- In a robot's forearm joint, a 13 mm wiring bundle coils round a 37 mm tube. This part keeps the coil from springing forward into a hollow and being pinched.
- Datum: the rear face of the tube's front flange, on its axis. The flange is 56 mm across and 10 mm thick, with a 4 mm fillet to the tube behind it.
- The hollow is a 72 mm bore round the flange. Its rim lies 5 mm behind the datum and turns with the tube.
- The bundle must still pass forward beside the tube, at 90°, through an opening 25 mm wide centred 27.2 mm from the axis.
- Free 7.5 mm holes go through the flange on a 46 mm circle, at 202.5° and 337.5° among others. Screws behind them must stay reachable for service.
- The tube has a larger flange at its other end too. The whole unit then passes a 74 mm bore.
- Greased, ±200° of roll, 1,500 a year.

The tube is flanged at both ends, so a closed ring can't be slid on. I make a disc with an open slot 37.6 mm wide. It goes over the tube from the side, and the same slot then lets the bundle through.

The disc is 73 mm across. That covers the 72 mm hollow and still passes the 74 mm bore. It is 2 mm thick and stands 5.5 mm behind the flange on three curved ribs, which clears the tube's 4 mm fillet and leaves 0.5 mm to the hollow's rim.

Two pegs hold it in the free holes. They are hollow and 0.1 to 0.3 mm oversize, so they squeeze in and pull out again when the screws must be reached. That needs a soft material, and so does a bundle that rubs on it: TPU, injection moulded in one piece. The disc's rear edge is rounded with 1 mm.

The model, in build123d:

```python
"""J4 coil guard. It keeps the coil out of the forearm's hollow spigot. Its slot goes over the drive tube, and then lets the harness through."""

import math
from collections import namedtuple
from build123d import *

ELBOW_OFFSET = 100
DRAFT = 1
LEAD_IN = 0.5
BULKHEAD = -27
DRIVER_HOLE = 7.5  # through the tube's front flange, in line with the screws behind it
FLANGE_FIXING = (75, 105, 165, 195, 255, 285)
Ring = namedtuple("Ring", "bore od width")
Reducer = namedtuple("Reducer", "kind ratio mean peak rpm od flange pcd count screw body depth out_z out_d out_pcd out_count out_screw step bore in_d in_pcd in_screw proud grams")
REDUCER_20 = Reducer("input shaft unit 20", 80, 47, 74, 6500, 95, 8, 84, 12, 3, 74, 2, 42.5, 62, 46, 8, 4, 4, 0, 10, 0, 3, 3, (1030, 185, 120))
REDUCER_14 = Reducer("unit 14", 50, 6.9, 18, 8500, 66, 5, 58, 8, 3, 50, 21, 8, 37.5, 30, 6, 3, 3, 8, 36, 0, 0, 0, (300, 80, 40))
Frame = namedtuple("Frame", "size pilot pcd screw count flange shaft key end_screw washer cap_d cap plate slots")
FRAME_40 = Frame(40, 30, 46, 3, 2, 5, 8, 3, 3, (11, 1), 37, 18, 3, [(-18, -28), (-18, 28)])
Motor = namedtuple("Motor", "watts rated peak holds amps frame length brake shaft socket grams build", defaults=("",))
MOTOR_150 = Motor(150, 0.48, 1.7, 0.48, 1.4, FRAME_40, 102, 28, 13, (23.5, 90), (380, 130, 170, 40))
Tooth = namedtuple("Tooth", "pitch back land depth root tip")
HTD_3M = Tooth(3, 0.8, 0.38, 1.15, 1.9, 0.9)
BUSH_SQUEEZE = 0.4
GUARD, GUARD_CORNER, GUARD_EDGE = Ring(37.6, 73, 2), 3, 1  # the soft disc ahead of that coil; it passes the J4 reducer's bore in the elbow
GUARD_RIB, GUARD_RIB_R, GUARD_LIFT, GUARD_RIBS = 1.5, 26.5, 5.5, [(-5, 40), (140, 185), (220, 320)]  # it stands on curved ribs behind the tube's nose
GUARD_PEG, GUARD_PEG_BORE = 8, 4.5  # two hollow pegs hold it there
ADD = Mode.ADD
CUT = Mode.SUBTRACT
CENTRE = [(0, 0)]


def level(z, way=1, x=0, y=0, turn=0):
    return Plane(Plane((x, y, z), (way, 0, 0), (0, 0, way)).location * Rot(0, 0, turn))


def polar(radius, *angles):
    return [(radius * math.cos(math.radians(a)), radius * math.sin(math.radians(a))) for a in angles]


def bolt_circle(d, count, start=0):
    return polar(d / 2, *(start + 360 * k / count for k in range(count)))


def panel(width, height, radius=0, at=CENTRE):
    with BuildSketch() as outline:
        with Locations(*at):
            RectangleRounded(width, height, radius) if radius else Rectangle(width, height)
    return outline.sketch


def discs(d, at=CENTRE):
    with BuildSketch() as outline:
        with Locations(*at):
            Circle(d / 2)
    return outline.sketch


def pierced(outline, *openings):
    with BuildSketch() as blank:
        add(outline)
        for opening in openings:
            add(opening, mode=CUT)
    return blank.sketch


def prisms(sketch, plane, start, end, taper=0):
    foot, way = plane.offset(start), plane.z_dir * math.copysign(1, end - start)
    solids = [Solid.extrude(face.moved(foot.location), way * abs(end - start)) for face in sketch.faces()]
    if taper:
        return [s.draft([f for f in s.faces() if abs(f.normal_at().dot(way)) < 0.5], Plane(foot.origin, z_dir=way), taper) for s in solids]
    return solids


def pad(sketch, plane, start, end, mode=ADD, taper=0):
    """The sketch extruded from start to end over the plane, narrowing by the taper."""
    add(prisms(sketch, plane, start, end, taper), mode=mode)


Stage = namedtuple("Stage", "seat reducer motor tooth width driven driving belt clock lift spacer", defaults=(0, 0))
J4 = Stage(level(BULKHEAD, -1, 0, ELBOW_OFFSET, -87), REDUCER_20, MOTOR_150, HTD_3M, 6, 40, 28, 82, 0, lift=5)


def output_holes(r):
    return polar(r.out_pcd / 2, *FLANGE_FIXING) if r is REDUCER_14 else bolt_circle(r.out_pcd, r.out_count, 180 / r.out_count)


GUARD_PEGS = [output_holes(J4.reducer)[k] for k in (4, 7)]
GUIDE_DRAFT = 0.6

slot, foot = panel(GUARD.bore, GUARD.od, at=[(0, GUARD.od / 2)]), -GUARD_LIFT
with BuildPart() as guard:
    pad(pierced(discs(GUARD.od), discs(GUARD.bore), slot), Plane.XY, foot, foot - GUARD.width)
    fillet(guard.edges().filter_by(Axis.Z).group_by(Axis.Y)[-1], GUARD_CORNER)
    fillet(guard.edges().group_by(Axis.Z)[0], GUARD_EDGE)
    with BuildSketch(mode=Mode.PRIVATE) as ribs:
        for start, end in GUARD_RIBS:
            SlotArc(Edge.make_three_point_arc(*polar(GUARD_RIB_R, start, (start + end) / 2, end)), GUARD_RIB)
    pad(ribs.sketch, Plane.XY, foot, 0, taper=DRAFT)
    pad(discs(DRIVER_HOLE + BUSH_SQUEEZE, GUARD_PEGS), Plane.XY, foot, GUARD_PEG, taper=GUIDE_DRAFT)
    chamfer(guard.edges().group_by(Axis.Z)[-1], LEAD_IN)
    pad(discs(GUARD_PEG_BORE, GUARD_PEGS), Plane.XY, GUARD_PEG, foot, CUT, GUIDE_DRAFT)

result = guard.part
```
